- Takes 8 A at 29.2 V from a sprung dock contact into a robot. Two per robot, 2,000 a year.
- The dock's contact has a 6 mm tip and lands up to 8 mm from this part's axis, several times a day.
- Datum: floor of a recess in a plastic block, 24.4 mm across and 2.5 deep; the contact face should end flush with the block.
- Behind the floor: 3.5 mm of block with a 7.9 mm hole, then a 2.5 mm wall with a 5.5 mm hole.
- Behind the wall: a thin M5 nut of 2.5 mm, a 0.8 mm ring terminal, and a second such nut.
- It can't be held from the front while the nuts are tightened.

The tip can reach 8 + 3 = 11 mm off the axis, so I make the pad 24 mm across; its flat face, inside a 0.5 mm chamfer, has a radius of 11.5 mm. It is 2.5 mm thick, flush with the block.

Pad, neck and stud are one turned piece of free-cutting brass, so the current crosses no joint before the terminal. Nickel plating keeps the face from tarnishing.

An 8 mm knurled neck presses into the 7.9 mm hole and holds against the nuts' torque. It is 3.3 mm long, shorter than the 3.5 mm of plastic, so it never touches the wall, and the first nut really clamps the block.

Wall, nuts and terminal end 11.8 mm behind the pad. The M5 stud reaches 16 mm, which leaves 4 mm to start the last nut.

The part in build123d (millimetres):

```python
"""Charging contact. A pad with a knurled neck, which keeps it from turning, and an M5 stud."""

from build123d import *

CONTACT_D = 24
CONTACT_T = 2.5
CONTACT_STUD = 16
KNURL_D = 8
KNURL_L = 3.3


def turned(*profile):
    """A body of revolution about Z through (radius, z) corners."""
    with BuildPart() as body:
        with BuildSketch(Plane.XZ):
            with BuildLine():
                Polyline(*profile, close=True)
            make_face()
        revolve(axis=Axis.Z)
    return body.part


r, neck = CONTACT_D / 2, KNURL_D / 2

result = turned((0, -CONTACT_T), (r - 0.5, -CONTACT_T), (r, 0.5 - CONTACT_T), (r, 0), (neck, 0), (neck, KNURL_L - 0.4), (neck - 0.4, KNURL_L), (2.5, KNURL_L),
              (2.5, CONTACT_STUD - 0.6), (1.9, CONTACT_STUD), (0, CONTACT_STUD))
```
